We need one hinge pin that serves three places in a chair's tilt mechanism, so 6,000 a year for 2,000 chairs.

Measure along the axis from the outer face of the first wall of a steel channel:
- Channel walls at 0 to 3.42 mm and 106.46 to 109.88 mm, each with a 12.2 mm hole.
- In two places the pin carries lined bushes of 12 mm bore, at 3.94 to 10.94 mm and 98.94 to 105.94 mm, which swing 19 degrees on it and together bear up to 6 kN.
- In the third it carries an eye of 12 mm bore, 14 mm wide, centred at 54.94 mm. This pulls with up to 1.6 kN.

The pin must stand still in the channel, so that wear stays in the bushes. It goes in from one side once the parts are nested, and must not work out in round-the-clock use.

The eye in mid-span decides the diameter, since the bushes load the pin close to the walls. Half of 1.6 kN acting over about 50 mm bends the pin with 40 Nm. At 11.95 mm diameter that is 240 MPa, below the roughly 300 MPa at which drawn low-carbon wire yields; a 10 mm pin would see over 400 MPa. The 11.95 mm shank also runs freely in the 12 mm bushes.

At 6,000 a year cold heading from C10C wire suits it: one upset makes the 18 × 4 mm head, with no bar turned to waste. A knurl under the head, 12.28 mm over its crests, bites into the first wall's 12.2 mm hole and stops the pin turning. It ends within the wall's thickness, so it never touches a bush.

The far end has a rolled groove, 10 mm at its root, for a standard retaining clip. It starts 0.8 mm beyond the wall, so the clip goes on despite tolerances. A chamfered tip finds the holes, and the pin is blackened.

The model, in FreeCAD:

```python
"""Pivot pin."""

import FreeCAD as App
import Part
from FreeCAD import Vector

MECH_W = 100
PLATE = 3.42
PIN_D = 12
PIN_HEAD_D = 18
PIN_HEAD_H = 4
PIN_END = 5
CLIP_D = 10
CLIP_T = 1.2
CLIP_PLAY = 0.8
LEAF_T = 1.52
SEAT_W = MECH_W + 2 * (LEAF_T + PLATE)
PIN_GROOVE = (SEAT_W + CLIP_PLAY, SEAT_W + CLIP_PLAY + CLIP_T + 0.05)


def turned(*profile):
    """A piece of revolution about z, from corners (r, z)."""
    points = [Vector(r, 0, z) for r, z in profile]
    face = Part.Face(Part.makePolygon(points + points[:1]))
    return face.revolve(Vector(0, 0, 0), Vector(0, 0, 1), 360)


def pin_profile():
    """Knurled under its head, so that it stays still in the seat channel."""
    head, knurl, r, end = PIN_HEAD_D / 2, PIN_D / 2 + 0.14, PIN_D / 2 - 0.025, SEAT_W + PIN_END
    groove = [(r, PIN_GROOVE[0]), (CLIP_D / 2, PIN_GROOVE[0]), (CLIP_D / 2, PIN_GROOVE[1]), (r, PIN_GROOVE[1])]
    return [
        (0, -PIN_HEAD_H),
        (head - 1, -PIN_HEAD_H),
        (head, 1 - PIN_HEAD_H),
        (head, 0),
        (knurl, 0),
        (knurl, PLATE - 0.4),
        (r, PLATE),
        *groove,
        (r, end - 1),
        (r - 0.6, end),
        (0, end),
    ]


result = turned(*pin_profile())
Part.show(result)
```
